At the free end of a rotary table's camshaft we need a cap that holds the taper roller bearing in place and lets the customer add an encoder. Zero is the housing's face; plus is outwards.

The housing bore is 62 mm, with three M5 threads round it on an 80 circle. The boss is 98 wide. Inside, a 50 x 62 shim on the bearing's outer ring ends at -9.75; our part presses on it and takes 10 kN outwards. The shaft is 25 mm across to about +2, where a 25 x 40 x 7 seal must run. Its coupling, 20 across, reaches from +3 to +33, with a set screw at +29 to be tightened from the side once the encoder is in.

The encoder has a 50 mm spigot and a 58 mm flange held by three clamps with M4 screws on a 70 circle. Oil stays in. 200 a year.

Bearing seat, seal and encoder must share one axis. I turn the flange from 6061-T6, with the spigot and the seal's seat in one chucking. The spigot is 61.95 mm and carries an O-ring in a 3.4 mm groove. Its end ring presses on the shim: 10 kN on about 870 mm² inside its chamfers is 11.5 MPa, easy for aluminium. The three M5 screws work harder, at 3.3 kN or 235 MPa each.

Inside the ring the bore leaves 2 mm of room for the bearing's cage. Then follow the 40 mm seal seat, a 35 mm passage for the coupling, and the 50 mm bore for the encoder.

The body is 92 mm across and stands out 38 mm, which puts the coupling's end 5 mm under the encoder's face. A flat on one side has a plugged M16 hole at +26, wide enough to reach the set screw at +29. Two M6 holes in the face let a fitter pull the flange out against the O-ring.

The model, in FreeCAD:

```python
"""Encoder flange. Z runs outwards along the shaft; the housing's face, the brief's zero, is at z = 167."""

import math
import FreeCAD as App
import Part
from FreeCAD import Vector


def polar(d, *angles):
    return [(d / 2 * math.cos(math.radians(a)), d / 2 * math.sin(math.radians(a))) for a in angles]


def lead_in(length):
    return length * math.tan(math.radians(30)), length


PITCH = {4: 0.7, 5: 0.8, 6: 1, 8: 1.25, 10: 1.5}
BOSS_FACE = 167
PORT = 16
TAPER = (30, 62, 17.25)
CAM_SEAL = (25, 40, 7)
CUP_SHIM = (50, 62, 1)
CAGE_ROOM = 2
SEAT_LEAD = 1
CONE_X = 139
ENCODER_FACE, ENCODER_FLAT, ACCESS_X, ENCODER_CIRCLE = 205, 43.5, 193, 80
SPIGOT_X = CONE_X + TAPER[2] + CUP_SHIM[2]
CAM_SEAL_X = SPIGOT_X + CAGE_ROOM + SEAT_LEAD + CAM_SEAL[2]
OUTSIDE = [(TAPER[1] - 0.05, BOSS_FACE), (92, ENCODER_FACE)]
INSIDE = [(CUP_SHIM[0], SPIGOT_X + CAGE_ROOM),
          (CAM_SEAL[1], CAM_SEAL_X, lead_in(SEAT_LEAD)),  # a step with a first chamfer of its own: (across, along)
          (35, 183), (50, ENCODER_FACE)]
O_RING_X = 162
O_RING_ROOT = 58
O_RING_GROOVE = 3.4
ENCODER_SCREWS, PULLER_HOLES = (90, 210, 330), polar(ENCODER_CIRCLE, 120, 300)
CLAMP_ANGLES = (30, 150, 270)
SMALL_TAP_DEPTH = 10
CLAMP_AT = polar(70, *CLAMP_ANGLES)


def contour(start, steps, edge=0.5, side=1):
    """Corners (r, z) of a row of steps, outside or (side -1) inside. No chamfer is higher than its step."""
    points, radii = [], [-math.inf, *[side * step[0] / 2 for step in steps], -math.inf]
    for k, (d, end, *first) in enumerate(steps):
        for z, way, (across, along) in ((start, 1, first[0] if first else (edge, edge)), (end, -1, (edge, edge))):
            rise = radii[k + 1] - radii[k + 1 - way]
            if rise > 0:
                points += [(d / 2 - side * min(across, rise), z), (d / 2, z + way * along)][::way]
            else:
                points.append((d / 2, z))
        start = end
    return list(dict.fromkeys((round(r, 6), round(z, 6)) for r, z in points))


def revolved(*points):
    corners = [Vector(r, 0, z) for r, z in points]
    profile = Part.Face(Part.makePolygon(corners + corners[:1]))
    return profile.revolve(Vector(0, 0, 0), Vector(0, 0, 1), 360)


def ring(bore, d, height, z=0):
    at = Vector(0, 0, z)
    return Part.makeCylinder(d / 2, height, at).cut(Part.makeCylinder(bore / 2, height, at))


def blind_holes(z, places, d, depth):
    """Tapped holes, with the drill's run-out and point under them."""
    r, end = (d - PITCH[d]) / 2, depth + 3 * PITCH[d]
    hole = revolved((0, 0), (d / 2, 0), (d / 2, -depth), (r, -depth), (r, -end), (0, -end - 0.6 * r))
    return [hole.translated(Vector(x, y, z)) for x, y in places]


def bores(z, places, d, depth):
    return [Part.makeCylinder(d / 2, depth, Vector(x, y, z - depth)) for x, y in places]


flange = revolved(*contour(SPIGOT_X, OUTSIDE), *reversed(contour(SPIGOT_X, INSIDE, side=-1)))
flange = flange.cut(ring(O_RING_ROOT, TAPER[1], O_RING_GROOVE, O_RING_X - O_RING_GROOVE / 2))
flange = flange.cut(Part.makeBox(ENCODER_FACE, 2 * ENCODER_FACE, 2 * ENCODER_FACE,
                                 Vector(ENCODER_FLAT, -ENCODER_FACE, 0)))
holes = [Part.makeCylinder(PORT / 2, ENCODER_FLAT, Vector(ENCODER_FLAT, 0, ACCESS_X), Vector(-1, 0, 0))]
holes += bores(ENCODER_FACE, polar(ENCODER_CIRCLE, *ENCODER_SCREWS), 5.5, ENCODER_FACE - BOSS_FACE)
holes += blind_holes(ENCODER_FACE, PULLER_HOLES, 6, SMALL_TAP_DEPTH)
holes += blind_holes(ENCODER_FACE, CLAMP_AT, 4, SMALL_TAP_DEPTH)
for hole in holes:
    flange = flange.cut(hole)

result = flange.removeSplitter()
Part.show(result)
```
